- The back wall of a screw-together blast cabinet. It keeps grit and dust in and passes load to the two rear legs.
- Datum: middle of the wall's bottom edge, outer face.
- Side walls: outer faces at ±457 mm. Each offers a 25 mm flange for this wall to lap from behind, with screws at ±444 mm, 260, 380 and 500 mm up. Their bottom and top edges also have 25 mm flanges, reaching in to ±432 mm at the same levels as this wall's edges.
- Rear legs: M6 bolts at ±441 mm, 46 and 141 mm up. About 360 N in all passes through these four bolts.
- Hopper flange above the bottom edge and roof above the top edge, 522.8 mm up. Both fasten 13 mm in from the rear face, at 0, ±190 and ±380 mm: screws from below at the bottom, M6 weld studs with 7.5 mm collars at the top.
- Make-up air enters 250 mm to one side, 420 mm up, under a hood welded inside; about 60 mm bore.
- Indoors, abrasive dust. 2,000 a year.

Four bolts share 360 N, so each bears on the sheet with 90/(6 × 1.2) = 12.5 MPa. Thin sheet is enough: 1.2 mm DC01, laser-cut, folded and powder-coated.

The panel is 910 × 522.8 mm, 2 mm short of the side walls' outer faces at each end. Its upright edges stay flat, because they lap over the side walls' flanges and are screwed from behind through 6 mm holes.

Top and bottom edges fold inward by 25 mm to carry the roof and the hopper flange. Both folds stop 24 mm short of each end. At full length they would run into the side walls' flanges, which lie at the same levels; this leaves 1 mm.

Leg holes are 6.6 mm. The top flange has 8.5 mm holes, since the studs have 7.5 mm weld collars. The air hole is a plain 60.3 mm cut.

The part in CadQuery (millimetres):

```python
"""Rear panel."""

import cadquery as cq

T, T_HEAVY = 1.2, 2
FLANGE = 25
M6_HOLE = 6.6
STUD_HOLE = 8.5
SCREW_HOLE = 6
WIDTH, HEIGHT, BASE = 914, 1424, 900
WALL_H = HEIGHT - T - BASE
SEAM = 13  # seam fasteners from the edge
DUCT_D = 60.3
ANGLE, LEG_HOLES = 36, (946, 1041)

PANEL_W = WIDTH - 2 * T_HEAVY
FLANGE_W = PANEL_W - 2 * (FLANGE - 1)
BEND_R = 2 * T  # outside radius

DUCT = (250, 420)  # make-up air
BOLT_X = WIDTH / 2 + T_HEAVY - ANGLE / 2
END_BOLTS = [(side * BOLT_X, z - BASE) for side in (-1, 1) for z in LEG_HOLES]
REAR_SCREWS = [(side * (WIDTH / 2 - SEAM), 260 + 120 * k) for side in (-1, 1) for k in range(3)]
FLANGE_SPOTS = [(190 * k, SEAM) for k in range(-2, 3)]

# channel with the bottom and top flanges
inside = (
    cq.Workplane("XY", origin=(0, WALL_H / 2, T))
    .box(FLANGE_W, WALL_H - 2 * T, FLANGE - T, centered=(True, True, False))
    .edges("|X and <Z")
    .fillet(BEND_R - T)
)
channel = (
    cq.Workplane("XY", origin=(0, WALL_H / 2, 0))
    .box(FLANGE_W, WALL_H, FLANGE, centered=(True, True, False))
    .edges("|X and <Z")
    .fillet(BEND_R)
    .cut(inside)
)

# flat sheet, wider than the flanges
panel = (
    cq.Workplane("XY", origin=(0, WALL_H / 2, 0))
    .box(PANEL_W, WALL_H - 2 * BEND_R, T, centered=(True, True, False))
    .union(channel)
)

# holes through the sheet
for spots, diameter in ((END_BOLTS, M6_HOLE), (REAR_SCREWS, SCREW_HOLE), ([DUCT], DUCT_D)):
    panel = panel.cut(
        cq.Workplane("XY").workplane(offset=-T).pushPoints(spots).circle(diameter / 2).extrude(3 * T)
    )

# sill screws in the bottom flange, top studs in the top flange
for y, diameter in ((0, SCREW_HOLE), (WALL_H, STUD_HOLE)):
    panel = panel.cut(
        cq.Workplane("XZ", origin=(0, y, 0))
        .pushPoints(FLANGE_SPOTS)
        .circle(diameter / 2)
        .extrude(2 * T, both=True)
    )

result = panel
```
